- Carries a rocking wheel beam of an AGV between a web and a lug, and sets the beam's end play.
- Datum: outer face of the web; distances run outboard.
- Web: 5 mm thick, with a 15 mm hole. There is 30 mm of free room behind its outer face.
- Beam hub: two sintered bushes of 20 mm bore, 64 mm long over their flanges. It needs 0.4 mm of end play.
- Lug: 5 mm thick, 25 mm hole, near face at 67.4 mm, but up to 2 mm off either way.
- Access: from outboard only, through a half-round notch of 30 mm diameter in the top edge of the chassis flange, in line with the pin. The flange starts at 103 mm.
- Load: 1.5 kN vertical at 35 mm, swinging ±2.3°, plus thrust both ways as the vehicle turns.
- 400 pins a year, used indoors.

The lug's place is uncertain, so the pin is fixed at the web alone and slides in the lug. A 15 mm spigot enters the web, and an M12 nut behind, on a 24 mm washer that bridges the hole, draws the shoulder against it.

From that shoulder to the next step is 64.4 mm. This one turned length gives the hub its 0.4 mm of play, whatever the welding has done. Beyond it an 11 mm journal of 25 mm diameter runs in the lug, with 3 mm to spare at each side.

The diameters grow outboard, so the pin goes in through the 30 mm notch. A 10 mm hexagon socket in the outer end holds it while the nut is tightened.

It is turned from C45. The nut clamps it in the web, so the moment is greatest at the shoulder. Were the lug to carry nothing, it would be 1.5 kN × 35 mm = 53 N m, which in the 15 mm spigot gives 160 MPa; C45 yields at about 300 MPa.

The model, in CadQuery:

```python
"""Pivot pin."""

import math

import cadquery as cq

PLATE = 5
PIN_D = 20
SPIGOT_D = 15
JOURNAL_D = 25
PIN_THREAD = 26
PIN_KEY = 10
PIN_SOCKET = 10
BUSH_FLANGE = 2
BOSS_L = 60
PIVOT_PLAY = 0.4
LUG_GAP = 3


def turned(profile):
    """A solid of revolution about z from (radius, z) corners."""
    return cq.Workplane("XZ").polyline(profile).close().revolve(360, (0, 0, 0), (0, 1, 0))


def pin_step(boss):
    """From the web's face to the pin's journal: this length alone sets the rocker's end play."""
    return boss + 2 * BUSH_FLANGE + PIVOT_PLAY


def pin_profile(boss):
    """z = 0 is the shoulder that the nut draws against the web."""
    step, (spigot, r, journal) = pin_step(boss), (d / 2 - 0.02 for d in (SPIGOT_D, PIN_D, JOURNAL_D))
    end = step + LUG_GAP + PLATE + LUG_GAP
    return [(0, end), (journal - 0.5, end), (journal, end - 0.5), (journal, step + 0.4), (journal - 0.4, step), (r, step), (r, 0.4), (r - 0.4, 0), (spigot, 0), (spigot, -3.6),
            (spigot - 0.4, -4), (6, -4), (6, -4.4), (4.7, -4.4), (4.7, -7.2), (6, -7.2), (6, 1.5 - PIN_THREAD), (4.5, -PIN_THREAD), (0, -PIN_THREAD)]


boss = BOSS_L

profile = pin_profile(boss)
blank, end = turned(profile), profile[0][1]
bore = cq.Workplane("XY", origin=(0, 0, end)).circle(PIN_KEY / 2).extrude(-(PIN_SOCKET + 3))
socket = cq.Workplane("XY", origin=(0, 0, end)).polygon(6, (PIN_KEY + 0.1) / math.cos(math.pi / 6)).extrude(-PIN_SOCKET)
pin = blank.cut(bore).cut(socket)

result = pin
```
